Under a cinema camera of up to 6.5 kg, this seat joins a sliding camera plate to the lower tube of a gimbal's cage. The tube is 25.4 mm in diameter and runs across the lens's axis; two 7 mm wide clamp halves, 26 either side of the seat's middle, close on it from below with M3 screws 16 ahead of and behind its centre. The plate slides along the lens's axis: it has 60° flanks, would be 43.8 wide at its underside if they ran to an edge, stands 11 high and lifts the camera's underside to 27 above the tube's centre. A bought M4 thumb screw with a 13 mm knob locks it from the side, its 4 mm tip in a groove 5 wide whose middle is 4 above the plate's underside, a 24 × 14 motion sensor needs a flat place, the camera's weight acts 92 mm from the tube's centre, and we build 50 a year.

With the lens pointing straight up, the camera tries to turn the seat round its tube with 64 N × 92 mm = 5.9 N m. Four M3 screws at an assumed 1 kN each give about 4,000 N × 0.15 × 25.4 mm = 15 N m of friction, so the clamps hold without a key, and the seat can still slide along the tube.

It is milled from 6061-T6, 60 mm along the tube, 39 across it and 24 above its centre. The dovetail is 44 wide at its floor and 8 deep. That floor lies at 16, which leaves 3.3 mm over the tube.

The lock screw's height has little freedom. At 20 above the tube's centre, its tip meets the middle of the plate's groove, with 0.5 mm to spare above and below. Its knob, 11 ahead of the tube's centre, clears the tube by 3.6 mm and the camera by 0.5. Its M4 thread has about 10 mm of metal before it reaches the slot.

Below the dovetail the front face stays flat and 15.5 high, enough for the sensor. The clamp screws enter threads 8 deep from below.

CAD program (build123d, mm):

```python
"""Camera base."""

import math
from functools import cache
from build123d import *

CLAMP_GAP = 0.5
TUBE_D = 25.4
HALF_W, HALF_BOLT = 39, 16  # tube clamp
BASE_W = 60
BASE_H = 24
BASE_CLAMP = 26
TAIL_Z = 16
TAIL_W = 44
TAIL_ANGLE = 60
LOCK_X = 11
LOCK_Z = 20
PITCH = {3: 0.5, 4: 0.7, 5: 0.8, 6: 1}
UP = (Align.CENTER, Align.CENTER, Align.MIN)
SUB = Mode.SUBTRACT


def pins(points, d, length, way=(0, 0, 1), mode=Mode.ADD):
    """Cylinders that start at the points and run along way."""
    with Locations(*[Plane(p, z_dir=way).location for p in points]):
        Cylinder(d / 2, length, align=UP, mode=mode)


def holes(points, d, depth, way=(0, 0, -1)):
    pins(points, d, depth, way, SUB)


def tapped(points, d, depth, way=(0, 0, -1)):
    """Blind threads, with the core hole three pitches deeper."""
    holes(points, d, depth, way)
    holes(points, d - PITCH[d], depth + 3 * PITCH[d], way)


def contour(corners):
    """A polygon in the open sketch; a third number rounds that corner."""
    with BuildSketch() as shape:
        points = [c[:2] for c in corners]
        area = sum(a[0] * b[1] - a[1] * b[0] for a, b in zip(points, points[1:] + points[:1]))
        Polygon(*(points if area > 0 else points[::-1]), align=None)
        for c in corners:
            if len(c) > 2:
                fillet(shape.vertices().sort_by_distance((*c[:2], 0))[0], c[2])
    return shape.sketch


def mirrored(half):
    """Corners of the side x > 0, and of its mirror image."""
    return half + [(-c[0], *c[1:]) for c in half[::-1]]


def clamp_bolts(stations):
    return [(x, y) for x in stations for y in (HALF_BOLT, -HALF_BOLT)]


def dovetail(width, low, high):
    lean = (high - low) / math.tan(math.radians(TAIL_ANGLE))
    return mirrored([(width / 2, low), (width / 2 - lean, high)])


BASE_BOLTS = [(x, y, CLAMP_GAP) for y, x in clamp_bolts((BASE_CLAMP, -BASE_CLAMP))]


@cache
def make_camera_base():
    """Sits on the cage's lower tube, which lies along y."""
    with BuildPart() as base:
        with BuildSketch(Plane.XZ):
            add(contour(mirrored([(HALF_W / 2, CLAMP_GAP), (HALF_W / 2, BASE_H)])))
            Circle(TUBE_D / 2, mode=SUB)
        extrude(amount=BASE_W / 2, both=True)
        with BuildSketch(Plane.YZ):
            add(contour(dovetail(TAIL_W, TAIL_Z, BASE_H)))
        extrude(amount=HALF_W, both=True, mode=SUB)
        tapped(BASE_BOLTS, 3, 8, (0, 0, 1))
        holes([(LOCK_X, -BASE_W / 2, LOCK_Z)], 4, 14, (0, 1, 0))
    return base.part


result = make_camera_base()
```
